Design the body of a robot vacuum cleaner's brush roller. It carries the bristles and is lifted out by the user to cut off hair.

- Length 144 mm between its two end supports.
- Drive end: a tapered hexagon post, 11.7 mm across flats, enters 4.5 mm.
- Idle end: ball bearing 624 (4 × 13 × 5 mm), flush with the end.
- Three rows of nylon bristles are tufted in afterwards. Tips run at 20 mm radius. Each row twists 60° from the middle toward each end, as a chevron.
- Housing round it: 21.8 mm radius.
- 1,300 rpm, 0.04 N m, and 0.15 N m when jammed.
- Long hair must stay near the surface, where it can be reached.

300,000 are needed a year.

ABS is stiff enough for this torque, takes tufting and moulds true over 144 mm.

The barrel is 19 mm across in the middle and tapers by 0.8° to 17 mm at each end, so the mould parts in the middle. Two cores enter from the ends and leave a 2 mm web between them. Since they taper too, the wall grows from 1.6 to 2.5 mm at the ends to almost 5 mm in the middle. That costs cooling time.

Three straight ribs, 14.5 mm in radius at the middle, lift hair up to 5 mm off the barrel. The bristles still stand 5.5 mm beyond them. Midway between two ribs, taut hair that gets past the bristles still touches the barrel: the straight line from rib to rib passes 8.6 mm from the axis, and the barrel's radius is 9.5 mm. So hair stays within reach only along the ribs, and has to be cut there. A row sweeps 60° of the 120° between two ribs, so it has 30° to spare on each side.

The drive socket is a hexagon 12 mm across flats and 7 mm deep. The post finds its way in with 0.15 mm of play a side and doesn't bottom. At the other end a 12.96 mm seat grips the bearing.

The part in build123d (millimetres):

```python
"""Roller core. Three ribs hold hair up, so that it can be cut beside them. The drive end lies at -z."""

import math
from build123d import *

DRAFT = 0.7
PRESS, SEAT_L = 0.04, 3.6  # interference of bearings in their seats, and the length that grips
SIDES = (1, -1)  # toward the idle end, toward the drive end
ROLLER_Y = (-70.6, 73.5)
ROLLER_CORE_D = 19
DRIVE_HEX = 12


def lean(height, draft=DRAFT):
    return abs(height) * math.tan(math.radians(draft))


def polar(radius, angle):
    return radius * math.cos(math.radians(angle)), radius * math.sin(math.radians(angle))


def hexagon(flats):
    return [polar(flats / math.sqrt(3), 60 * k) for k in range(6)]


def outline(corners, z=0, grow=0):
    """A closed wire through corners (x, y) or (x, y, radius), moved outward by grow."""
    spots = [Vector(c[0], c[1], z) for c in corners]
    hand = math.copysign(1, sum(a.cross(b).Z for a, b in zip(spots, spots[1:] + spots[:1])))
    runs = []
    for k, spot in enumerate(spots):
        a, b = (spot - spots[k - 1]).normalized(), (spots[(k + 1) % len(spots)] - spot).normalized()
        spot += (a + b).cross(Vector(0, 0, hand)) * (grow / (1 + a.dot(b)))
        radius = corners[k][2] if len(corners[k]) > 2 else 0
        if radius:
            radius = max(radius + grow * math.copysign(1, hand * a.cross(b).Z), 0.2)
            half = math.radians(a.get_angle(b)) / 2
            leg = radius * math.tan(half)
            runs.append([spot - a * leg, spot + (b - a).normalized() * radius * (1 / math.cos(half) - 1), spot + b * leg])
        else:
            runs.append([spot])
    edges = []
    for run, after in zip(runs, runs[1:] + runs[:1]):
        if len(run) == 3:
            edges.append(Edge.make_three_point_arc(*run))
        edges.append(Edge.make_line(run[-1], after[0]))
    return Wire(edges)


def block(corners, z0, z1, draft=DRAFT, grow=0):
    """The outline at z0, drawn to z1; it narrows on the way, or widens with a negative draft."""
    if not draft:
        return Solid.extrude(Face(outline(corners, z0, grow)), (0, 0, z1 - z0))
    return Solid.make_loft([outline(corners, z0, grow), outline(corners, z1, grow - lean(z1 - z0, draft))], ruled=True)


def cone(x, y, d, z0, z1, draft=DRAFT):
    """A round feature of diameter d at z0, drawn to z1 like a block."""
    base = Plane((x, y, z0), x_dir=(1, 0, 0), z_dir=(0, 0, z1 - z0))
    if not draft:
        return Solid.make_cylinder(d / 2, abs(z1 - z0), base)
    return Solid.make_cone(d / 2, d / 2 - lean(z1 - z0, draft), abs(z1 - z0), base)


def strip_plan(a, b, t):
    a, b = Vector(*a), Vector(*b)
    across = (b - a).normalized().cross(Vector(0, 0, t / 2))
    return [(p.X, p.Y) for p in (a + across, b + across, b - across, a - across)]


def rib(a, b, t, z0, z1, draft=DRAFT):
    return block(strip_plan(a, b, t), z0, z1, draft)


def bearing_seat(x, y, d, floor, mouth):
    """A straight band that grips the outer ring, behind a drafted lead-in."""
    band = floor + math.copysign(SEAT_L, mouth - floor)
    return cone(x, y, d - PRESS, floor, band, 0) + cone(x, y, d - PRESS, band, mouth, -10)


CUT = Mode.SUBTRACT
ROLLER_HALF, ROLLER_RIB_R, ROLLER_DRAFT = (ROLLER_Y[1] - ROLLER_Y[0]) / 2, 14.5, 0.8


def roller_barrel():
    return cone(0, 0, ROLLER_CORE_D, 0, ROLLER_HALF, ROLLER_DRAFT) + cone(0, 0, ROLLER_CORE_D, 0, -ROLLER_HALF, ROLLER_DRAFT)


with BuildPart() as core:
    add(roller_barrel())
    add([rib(polar(6, 120 * k), polar(ROLLER_RIB_R, 120 * k), 3.2, 0, s * ROLLER_HALF, ROLLER_DRAFT) for k in range(3) for s in SIDES])
    add([cone(0, 0, 12, ROLLER_HALF, 1, 1), cone(0, 0, DRIVE_HEX - 0.3, -ROLLER_HALF, -1, 1), block(hexagon(DRIVE_HEX), -ROLLER_HALF, 7 - ROLLER_HALF, 1)], mode=CUT)
    add(bearing_seat(0, 0, 13, ROLLER_HALF - 5, ROLLER_HALF), mode=CUT)  # 624 bearing

result = core.part
```
